One nut at the rear end of the spindle shaft has three jobs: clamp the rear bearings, stop the drawbar when no tool is in, and take the push of the tool-release cylinder so that the bearings don't.

Count rearward from the bearing's inner ring, which may be touched up to 43 mm diameter.

- **Shaft:** M35 × 1.5 from 2 mm to its end at 17.5 mm.
- **Drawbar:** a 25.5 mm shoulder must stop at 18 mm, with 2.9 kN behind it. Its 19 mm neck passes on rearward.
- **Cylinder:** its catch plate, bored 45 mm and already in place, lies from 2 to 9 mm. It moves back 1 mm and must land on the nut. At 6 bar with a stuck holder it pushes with 14,772 mm² × 0.6 MPa − 0.7 kN of return springs = 8.2 kN.
- **Room:** 62 mm diameter, and 22 mm rearward.

It turns at 24,000 rpm, must not work loose, and is a plane for trimming balance. 1,500 a year.

Three forces meet in this nut, so it is turned from 42CrMo4. Thread and collar are cut in one chucking, and the clamping face is ground square to the thread so that it doesn't tilt the bearing.

- **Neck:** 43 mm, which clears the catch plate's bore by 1 mm all round.
- **Collar:** 52 mm across, starting at 10 mm, where the plate lands after its 1 mm of float. The contact ring between 45 and 52 mm carries 8,200 / 533 = 15 MPa.
- **Lip:** 3 mm thick, from 18 mm, with a 20 mm hole for the drawbar's neck. Taken as a plain cantilever, its root sees 2,910 × 6.4 / (π × 35.5 × 3² / 6) = about 110 MPa. It stays 0.5 mm off the shaft's end, so the nut clamps on the bearing.
- **Locking:** two M3 set screws with brass tips press on the shaft's thread without marking it.
- **Balance:** eight M4 holes round the collar take grub screws. Two plain 4 mm holes take the spanner.

The part in CadQuery (millimetres):

```python
"""Collar nut. Clamps the rear bearings; its collar takes the cylinder's reaction and its lip stops the drawbar. Two brass-tipped set screws lock it."""

from math import radians, tan
import cadquery as cq

NOSE_AT = 9
NOSE_L = 96
FLANGE_T = 11
BODY_AT = NOSE_AT + NOSE_L + FLANGE_T
BODY_L = 220
SEAT_AT = BODY_AT + BODY_L
REAR_AT = 316
REAR_BORE = 35
REAR_W = 14
SEAT_T = 10
COLLAR_AT, COLLAR_L, COLLAR_D, COLLAR_NECK, LIP_T, LIP_BORE = REAR_AT + 2 * REAR_W, 21, 52, 43, 3, 20
RELIEF_W = 3
FLOAT = 1
CATCH_AT = SEAT_AT + SEAT_T
CATCH_T = 7
BARREL_AT = CATCH_AT + CATCH_T
THREAD_L = COLLAR_L - LIP_T - RELIEF_W


def on_side(angle, radius, z):
    return cq.Location((0, 0, 0), (0, 0, 1), angle) * cq.Location((radius, 0, z), (0, 1, 0), 90)


POINT = tan(radians(31)) / 2  # length of a drill's point for each mm of its diameter
# places, d, depth, pitch
COLLAR_HOLES = {
    "set screws": ([on_side(a, COLLAR_D / 2, 13.2) for a in (90, 270)], 3, 10.5, 0.5),
    "spanner holes": ([on_side(a, COLLAR_D / 2, 16) for a in (0, 180)], 4, 4, 0),
    "balancing holes": ([on_side(22.5 + 45 * k, COLLAR_D / 2, 16) for k in range(8)], 4, 4, 0.7)}


def rod(d, z0, z1):
    return cq.Workplane("XY", origin=(0, 0, z0)).circle(d / 2).extrude(z1 - z0)


def drill(body, table):
    for places, d, depth, pitch in table.values():
        core, deep = round(d - pitch, 1), depth + 3 * pitch
        tool = (
            cq.Workplane("XZ")
            .polyline([(0, 0), (core / 2, 0), (core / 2, -deep), (0, -deep - core * POINT)])
            .close()
            .revolve(360, (0, 0), (0, 1))
        )
        if pitch:
            tool = tool.union(rod(d, -depth, 0))
        for place in places:
            body = body.cut(cq.Workplane(obj=tool.val().moved(place)))
    return body


neck = rod(COLLAR_NECK, 0, COLLAR_L).faces("<Z").edges().chamfer(0.4)
collar = rod(COLLAR_D, BARREL_AT + FLOAT - COLLAR_AT, COLLAR_L).faces(">Z").edges().chamfer(0.4)
nut = (
    neck.union(collar)
    .cut(rod(REAR_BORE, 0, THREAD_L))
    .cut(rod(REAR_BORE + 0.5, THREAD_L, COLLAR_L - LIP_T))
    .cut(rod(LIP_BORE, 0, COLLAR_L))
)

result = drill(nut, COLLAR_HOLES)
```
